We need the upper member of a prosthetic knee, 1,500 a year. The datum is pivot A, on the mid-plane.

- **At A:** two flanged bushes, 12 mm outside, their flanges seated 43 mm apart. Side links outside them bring 5.1 kN, cyclic.
- **At B, 17 mm behind and 7 mm below A:** a fixed 10 mm axle. The rear link turns 177° on it and is 24 mm wide over its flanges. Its flat back, 10 mm from B, must land on this part when fully bent.
- **On top:** an adapter with a 44 mm flange and a 14 × 2.8 mm spigot, centred 19 mm ahead of A and 15.5 mm above it. It slides 2 mm each way. An M10 bolt with a 21 × 3 mm washer holds it from below.
- **Extension stop:** a steel block 18.8 mm wide, 7.2 mm high in front and 12 mm behind, set by an M10 × 8 screw 12.6 mm below A. It brings 2.7 kN forward and 2 kN up.

Expect sweat.

The loads are cyclic and the shape is wide on top and narrow below, so I drop forge it in 6061-T6 and machine only the working faces. The die parts at the flat top. The walls have 3° of draft and the machined top has 1 mm of stock.

The platform is 61.4 mm across and 7 mm thick, so the 44 mm flange stays on it through its slide. A 3.2 mm ledge takes the washer. The bolt hole is 14.2 mm, which gives the 2 mm each way.

Two lugs, each 9.4 mm thick, leave a 24.2 mm slot for the rear link. The slot's floor lies 10 mm from B and is the flexion stop. The axle is pressed into 9.95 mm holes, and two M4 screws lock it.

The chin holds the stop block in a closed-roof pocket with a 1 mm root radius. Under the mouth of the tilt screw only 1.6 mm of wall remains, and as little between the inner end of its thread and the bush bore at A. Between that bore and the room for the bolt's head there is only 0.9 mm on the mid-plane. Those three walls and the pocket's root are the places to watch in the fatigue test.

CAD program (CadQuery, mm):

```python
"""Head. The origin is pivot A; y runs to the back and z up. Only A, B, C and E are given as (back, up) from another origin, on the axis of the shin tube below; just their differences count here."""

import math
import cadquery as cq


def polar(length, angle):
    return cq.Vector(length * math.cos(math.radians(angle)), length * math.sin(math.radians(angle)))


def tan(angle):
    return math.tan(math.radians(angle))


def heading(v):
    return math.degrees(math.atan2(v.y, v.x))


A = cq.Vector(6, 123)  # knee centre: side links to head
B = cq.Vector(23, 116)  # head to rear link
C = cq.Vector(12, 77)  # lower pivot of the rear link
E = cq.Vector(-16.5, 76)  # lower pivot of the side links
FLEXION = 135  # head against shin


def rear_link_turn(flexion):
    """Degrees that the rear link turns against the head while the knee bends so far."""
    ab = polar((B - A).Length, heading(B - A) - flexion)
    span, side, rear = C - ab - E, (A - E).Length, (B - C).Length
    swing = math.degrees(math.acos((side**2 + span.Length**2 - rear**2) / (2 * side * span.Length)))
    b = E + polar(side, heading(span) + swing) + ab
    return flexion + heading(b - C) - heading(B - C)


FLEXION_TURN = rear_link_turn(FLEXION)
FRAME_HALF = 21.5  # to the seats of the bush flanges at A
INNER_HALF = 11  # rear link, without its flanges
BUSH_D = 12
THRUST_T = 1
BUSH_LEAD_IN = 0.7
SIDE_PLAY = 0.1
FORK_HALF = INNER_HALF + THRUST_T + SIDE_PLAY
AXLE_D = 10
AXLE_PRESS_D = AXLE_D - 0.05  # holes that grip the axle at B
LEAD_IN = 0.4
AXLE_GROOVE_X = 17.5
DRAFT = 3
STOCK = 1  # on the forgings' machined faces
LOCK_D = 4
PLATFORM_Y, PLATFORM_D, PLATFORM_TOP, PLATFORM_UNDER, PLATFORM_ROUND, PLATFORM_EDGE = -19, 61.4, 15.5, 8.5, 3.2, 0.5
WING_BACK, RIM_START = -9, 155
HORSESHOE_Y, HORSESHOE_R, HORSESHOE_RIM, HORSESHOE_ROOT = -17.5, 22.2, 1.2, 2
RIB_TIP, RIB_WIDTH = -44.5, 8
UNDER_Z, UNDER_SLOPE = -2.7, 21  # the sloping underside, below the platform's centre
CHIN_FRONT, CHIN_BOTTOM, CHIN_HALF, CHIN_TAPER = -10.2, -19.2, 12.2, 13
THROAT_R, FLANK_R, CHIN_EDGE, FLANK_EDGE = 9, 5.5, 1, 0.8
CHIN_HEEL, CHIN_RAKE = cq.Vector(0.8, -21.3), 45  # the chin deepens toward its back, which leans clear of the rear link
WINDOW_Y, WINDOW_R, WINDOW_BACK, WINDOW_CORNER = -20.5, 13.2, -10.7, 5.5
BOLT_SEAT = 9.3
BOLT_ROOM_D, BOLT_ROOM_BOTTOM = 24.2, -4.8  # the bolt's head slides over its floor, even when half a turn slack
BOLT_D = 10
BOLT_WASHER_D = 21
BOLT_WASHER_T = 3
ADAPTER_SLIDE = 2
TILT_Z, TILT_D, TILT_CORE, TILT_LENGTH, TILT_LOCK_Y = -12.6, 10, 8.5, 8, -6.5
TILT_LOCK_SPOT_D, TILT_LOCK_SPOT_X = 4.5, 13.2
STOP_WIDTH = 19
STOP_HEIGHT = 7.4
STOP_CORNER = 3.2
STOP_ROOT_R = 1
STOP_BACK_OFF = 0.5
BLOCK_FOOT, BLOCK_STEP = 4.8, 3.5  # how far the block's foot hangs down, and how far behind the screw's tip it begins
BLOCK_LOCK = (2.3, -13.4)
LUG = B - A + cq.Vector(0.7, 1.8)
LUG_R, SHOULDER, SHOULDER_R = 11, cq.Vector(21, 6), 6
REAR_BACK, REAR_FLARE = 10, 8.5  # from pivot B to the rear link's back, the flexion stop, which widens downward
BACK_ANGLE = heading(C - B) + REAR_FLARE
STOP_ANGLE = BACK_ANGLE + FLEXION_TURN  # direction of that back in the head, fully bent
SPIGOT_D = 14
SPIGOT_LENGTH = 2.8


def outline(wp, *corners):
    """A wire of arcs and their common tangents, anticlockwise. A corner is (centre, radius): negative for a hollow, 0 for a point."""
    corners = [(cq.Vector(c), r) for c, r in corners]
    runs = []
    for (p, r), (q, s) in zip(corners, corners[1:] + corners[:1]):
        out = polar(1, heading(q - p) - math.degrees(math.acos((r - s) / (q - p).Length)))
        runs.append((p + out * r, q + out * s))
    wp = wp.moveTo(runs[0][0].x, runs[0][0].y)
    for (_, b), (c, _), (_, r) in zip(runs, runs[1:] + runs[:1], corners[1:] + corners[:1]):
        wp = wp.lineTo(b.x, b.y)
        if r:
            wp = wp.tangentArcPoint((c.x, c.y), relative=False)
    return wp.close()


def with_left(right):
    """The corners of the right half, followed by their mirror images."""
    right = [(cq.Vector(c), r) for c, r in right]
    return right + [(cq.Vector(-c.x, c.y), r) for c, r in reversed(right)]


def side_plane(x=0.0):
    """The side view: y to the back, z up."""
    return cq.Workplane("YZ", origin=(x, 0, 0))


def pivot_bore(place, d, size):
    """A bore across the whole frame, with a chamfer at both mouths."""
    r, half = d / 2, FRAME_HALF
    return (
        cq.Workplane("XY", origin=(0, place.x, place.y))
        .polyline([(-half, 0), (-half, r + size), (-half + size, r), (half - size, r), (half, r + size), (half, 0)])
        .close()
        .revolve(360, (0, 0, 0), (1, 0, 0))
    )


def platform_bore(z, d, depth):
    """A bore on the platform's axis, down from a height."""
    return cq.Workplane("XY", origin=(0, PLATFORM_Y, z)).circle(d / 2).extrude(-depth)


HEAD_B = B - A
PARTING = PLATFORM_TOP + STOCK
UNDERSIDE = cq.Plane(origin=(0, PLATFORM_Y, UNDER_Z), xDir=(1, 0, 0), normal=(0, tan(UNDER_SLOPE), 1))
STOP_PLACE = HEAD_B + polar(REAR_BACK, STOP_ANGLE + 90)
STOP_WAY = polar(1, STOP_ANGLE - 90)
STOP_FACE = cq.Plane(origin=(0, STOP_PLACE.x, STOP_PLACE.y), xDir=(-1, 0, 0), normal=(0, STOP_WAY.x, STOP_WAY.y))  # floor of the rear link's slot


def under(y):
    """Height of the head's sloping underside."""
    return UNDER_Z - (y - PLATFORM_Y) * tan(UNDER_SLOPE)


def make_chin():
    """The chin: its side view, narrowed by two hollow flanks."""
    front = cq.Vector(CHIN_FRONT, CHIN_BOTTOM)
    corner = front + polar((under(CHIN_FRONT) - CHIN_BOTTOM) / (polar(1, 90 + DRAFT).y + polar(1, 90 + DRAFT).x * tan(UNDER_SLOPE)), 90 + DRAFT)
    throat = corner + polar(THROAT_R * tan((90 - UNDER_SLOPE - DRAFT) / 2), 270 + DRAFT) + polar(THROAT_R, 180 + DRAFT)
    rear = STOP_PLACE + polar(0.3, STOP_ANGLE + 90)
    rear = rear - polar((rear - CHIN_HEEL).dot(polar(1, CHIN_RAKE + 90)) / polar(1, STOP_ANGLE - CHIN_RAKE).y, STOP_ANGLE)
    heel = CHIN_HEEL + polar(CHIN_EDGE, CHIN_RAKE + 90) + polar(CHIN_EDGE / 2, CHIN_RAKE)
    up, nape = polar(1, 90 - UNDER_SLOPE), rear + polar(HORSESHOE_ROOT, STOP_ANGLE - 90)
    nape = nape + polar(((throat - nape).dot(up) + THROAT_R - HORSESHOE_ROOT + 0.03) / polar(1, STOP_ANGLE).dot(up), STOP_ANGLE)
    chin = outline(
        side_plane(-FRAME_HALF),
        (front + cq.Vector(CHIN_EDGE, CHIN_EDGE), CHIN_EDGE),
        (heel, CHIN_EDGE),
        (rear, 0),
        (nape, -HORSESHOE_ROOT),
        (nape + up * HORSESHOE_ROOT + polar(0.2, -UNDER_SLOPE), 0),
        (nape + up * 5, 0),
        (throat + up * (THROAT_R + 3), 0),
        (throat + up * THROAT_R + polar(0.2, 180 - UNDER_SLOPE), 0),
        (throat, -THROAT_R),
    ).extrude(2 * FRAME_HALF)

    depth = -UNDERSIDE.toLocalCoords(cq.Vector(0, CHIN_FRONT, CHIN_BOTTOM)).z
    foot = cq.Vector(CHIN_HALF, -depth)
    flank = cq.Vector(CHIN_HALF + (depth - FLANK_R) * tan(CHIN_TAPER) + FLANK_R / polar(1, CHIN_TAPER).x, -FLANK_R)
    right = [
        (foot + polar(3, 270 - CHIN_TAPER), 0),
        (flank, -FLANK_R),
        (flank + cq.Vector(0.1, FLANK_R), 0),
        (flank + cq.Vector(-1, FLANK_R + 4), 0),
    ]
    along = cq.Plane(origin=UNDERSIDE.origin, xDir=(1, 0, 0), normal=UNDERSIDE.yDir * -1)
    flanks = outline(cq.Workplane(along).workplane(offset=-40), *with_left(right)).extrude(80)
    return (
        chin.intersect(flanks)
        .edges()
        .filter(lambda e: abs(e.positionAt(0.5).x) > CHIN_HALF and e.positionAt(0.5).z < CHIN_BOTTOM + CHIN_EDGE)
        .fillet(FLANK_EDGE)
    )


def head_forging():
    """Struck from below into one die, flat on top. Platform, horseshoe, rib and chin stay as forged."""
    wide, back = FRAME_HALF + STOCK + 1.8, LUG.x + LUG_R + STOCK + 1.5
    # horseshoe with its rib, running back into the lugs
    rib, hollow_r = RIB_WIDTH / 2, 2
    hollow = cq.Vector(rib + hollow_r, HORSESHOE_Y - math.sqrt((HORSESHOE_R + hollow_r + 0.02) ** 2 - (rib + hollow_r) ** 2))
    right = [(hollow, -hollow_r), ((0, HORSESHOE_Y), HORSESHOE_R), ((wide - 12, -2), 12), ((wide - 4, back - 4), 4)]
    plan = [((0, RIB_TIP + rib), rib), *with_left(right)]
    height = 40  # reaches below the whole underside
    low = outline(cq.Workplane("XY", origin=(0, 0, PARTING - height)), *[(c, r - height * tan(DRAFT)) for c, r in plan])
    head = outline(low.workplane(offset=height), *plan).loft(ruled=True)
    head = (
        head.cut(cq.Workplane(UNDERSIDE).rect(200, 200).extrude(-60))
        .edges()
        .filter(lambda e: abs(UNDERSIDE.toLocalCoords(e.positionAt(0.5)).z) < 1e-4)
        .fillet(HORSESHOE_RIM)
    )
    # platform
    edge = PLATFORM_D / 2 - (PARTING - PLATFORM_UNDER - PLATFORM_ROUND) * tan(DRAFT)
    platform = outline(
        cq.Workplane("YZ", origin=(0, PLATFORM_Y, 0)),
        ((0, PARTING), 0),
        ((0, PLATFORM_UNDER), 0),
        ((edge - PLATFORM_ROUND, PLATFORM_UNDER + PLATFORM_ROUND), PLATFORM_ROUND),
        ((PLATFORM_D / 2, PARTING), 0),
    ).revolve(360, (0, 0, 0), (0, 1, 0))
    # blend between them
    hollow = cq.Vector(HORSESHOE_R + HORSESHOE_ROOT - (PARTING - PLATFORM_UNDER + HORSESHOE_ROOT) * tan(DRAFT) - 0.03, PLATFORM_UNDER - HORSESHOE_ROOT + 0.03)
    middle = hollow + polar(HORSESHOE_ROOT, 135)
    blend = (
        cq.Workplane("YZ", origin=(0, HORSESHOE_Y, 0))
        .moveTo(0, hollow.y)
        .lineTo(hollow.x - HORSESHOE_ROOT, hollow.y)
        .threePointArc((middle.x, middle.y), (hollow.x, hollow.y + HORSESHOE_ROOT))
        .lineTo(hollow.x, PLATFORM_UNDER + 1)
        .lineTo(0, PLATFORM_UNDER + 1)
        .close()
        .revolve(360, (0, 0, 0), (0, 1, 0))
    )
    return head.union(platform).union(blend).union(make_chin())


def lug_outline(wp):
    """The head's lugs from the side, as far as they are milled."""
    top, runout = cq.Vector(SHOULDER.x - 8, PLATFORM_TOP + 0.5), LUG + polar(LUG_R, 276 - UNDER_SLOPE) + polar(7, 186 - UNDER_SLOPE)
    beyond = [(top.x, 30), (-60, 30), (-60, -30), (runout.x, -30)]
    return outline(wp, (LUG, LUG_R), (SHOULDER, SHOULDER_R), (top, 0), *[(p, 0) for p in beyond], (runout, 0))


def window_outline(wp):
    """The pocket for the pyramid bolt, from below."""
    x, y = WINDOW_R - WINDOW_CORNER, WINDOW_BACK - WINDOW_CORNER
    return outline(wp, ((0, WINDOW_Y), WINDOW_R), ((x, y), WINDOW_CORNER), ((-x, y), WINDOW_CORNER))


def stop_outline(wp, lower=0.0):
    """The pocket in the chin; y is down."""
    x, y, r = STOP_WIDTH / 2 - STOP_CORNER, STOP_HEIGHT / 2 - STOP_CORNER, STOP_CORNER
    return outline(wp, ((x, -y), r), ((x, y + lower), r), ((-x, y + lower), r), ((-x, -y), r))


BOLT_HOLE_D = BOLT_D + 2 * ADAPTER_SLIDE + 0.2
SPIGOT_ROOM_D, SPIGOT_ROOM = SPIGOT_D + 2 * ADAPTER_SLIDE + 0.2, SPIGOT_LENGTH + 0.2
WASHER_ROOM_D, WASHER_ROOM = BOLT_WASHER_D + 2 * ADAPTER_SLIDE + 0.2, BOLT_WASHER_T + 0.5
TILT_Y = CHIN_FRONT - 0.3  # top of the tilt screw
TILT_TAP_DEPTH = TILT_LENGTH + 2.5
TILT_DRILL_DEPTH = TILT_TAP_DEPTH + 2.3
TILT_TIP = cq.Plane(origin=(0, TILT_Y + TILT_LENGTH, TILT_Z), xDir=(1, 0, 0), normal=(0, 1, 0))  # tip of the tilt screw: z points back, y down
CHIN_LOCKS = [(TILT_LOCK_Y, TILT_Z), BLOCK_LOCK]
AXLE_LOCKS = cq.Plane(origin=(0, HEAD_B.x, HEAD_B.y), xDir=STOP_FACE.xDir, normal=STOP_FACE.zDir)


def make_head():
    head = head_forging().cut(cq.Workplane("XY", origin=(0, 0, PLATFORM_TOP)).rect(200, 200).extrude(10))
    rim = PLATFORM_D / 2 - PLATFORM_EDGE
    edge = (
        cq.Workplane("XZ", origin=(0, PLATFORM_Y, 0))
        .polyline([(rim, PLATFORM_TOP), (rim + 1, PLATFORM_TOP - 1), (rim + 1, PLATFORM_TOP)])
        .close()
        .revolve(540 - 2 * RIM_START, (0, 0, 0), (0, 1, 0))
        .rotate((0, PLATFORM_Y, 0), (0, PLATFORM_Y, 1), RIM_START)
    )
    head = head.cut(edge)
    # cheeks, under and behind the platform's wings
    cheek = (
        side_plane(FRAME_HALF)
        .polyline([(-40, -30), (40, -30), (40, 20), (WING_BACK, 20), (WING_BACK, PLATFORM_UNDER), (-40, PLATFORM_UNDER)])
        .close()
        .extrude(15)
    )
    head = head.cut(cheek).cut(cheek.mirror("YZ"))
    # lugs, and the slot between them
    head = head.intersect(lug_outline(side_plane(-40)).extrude(80))
    head = head.cut(cq.Workplane(STOP_FACE).rect(2 * FORK_HALF, 80).extrude(40))
    # window, room for the bolt, and the seat of the pyramid
    head = (
        head.cut(window_outline(cq.Workplane("XY", origin=(0, 0, BOLT_SEAT))).extrude(-40))
        .cut(platform_bore(BOLT_SEAT, WASHER_ROOM_D, WASHER_ROOM))
        .cut(platform_bore(BOLT_SEAT, BOLT_ROOM_D, BOLT_SEAT - BOLT_ROOM_BOTTOM))
        .cut(platform_bore(PLATFORM_TOP, SPIGOT_ROOM_D, SPIGOT_ROOM))
        .cut(platform_bore(PLATFORM_TOP, BOLT_HOLE_D, PLATFORM_TOP - BOLT_SEAT))
    )
    # pivots
    head = head.cut(pivot_bore(cq.Vector(0, 0), BUSH_D, BUSH_LEAD_IN)).cut(pivot_bore(HEAD_B, AXLE_PRESS_D, LEAD_IN))
    head = head.cut(
        cq.Workplane(AXLE_LOCKS).pushPoints([(AXLE_GROOVE_X, 0), (-AXLE_GROOVE_X, 0)]).circle(LOCK_D / 2).extrude(20)
    )
    # tilt screw, the pocket behind it, and the locks of screw and block
    tilt = (
        cq.Workplane("XY", origin=(0, TILT_Y, TILT_Z))
        .polyline([
            (0, -2),
            (TILT_D / 2, -2),
            (TILT_D / 2, TILT_TAP_DEPTH),
            (TILT_CORE / 2, TILT_TAP_DEPTH),
            (TILT_CORE / 2, TILT_DRILL_DEPTH),
            (0, TILT_DRILL_DEPTH + TILT_CORE / 2 / tan(70)),
        ])
        .close()
        .revolve(360, (0, 0, 0), (0, 1, 0))
    )
    pocket = (
        stop_outline(cq.Workplane(TILT_TIP).workplane(offset=-STOP_BACK_OFF))
        .extrude(12)
        .faces("<Y")
        .edges()
        .fillet(STOP_ROOT_R)
    )
    foot_room = stop_outline(cq.Workplane(TILT_TIP).workplane(offset=BLOCK_STEP - STOP_BACK_OFF), lower=2 * BLOCK_FOOT).extrude(8)
    head = head.cut(tilt).cut(pocket).cut(foot_room)
    locks = side_plane(-TILT_LOCK_SPOT_X - 5).pushPoints(CHIN_LOCKS).circle(LOCK_D / 2).extrude(TILT_LOCK_SPOT_X + 5)
    spots = side_plane(-TILT_LOCK_SPOT_X - 5).pushPoints(CHIN_LOCKS).circle(TILT_LOCK_SPOT_D / 2).extrude(5)
    return head.cut(spots).cut(locks)


result = make_head()
```
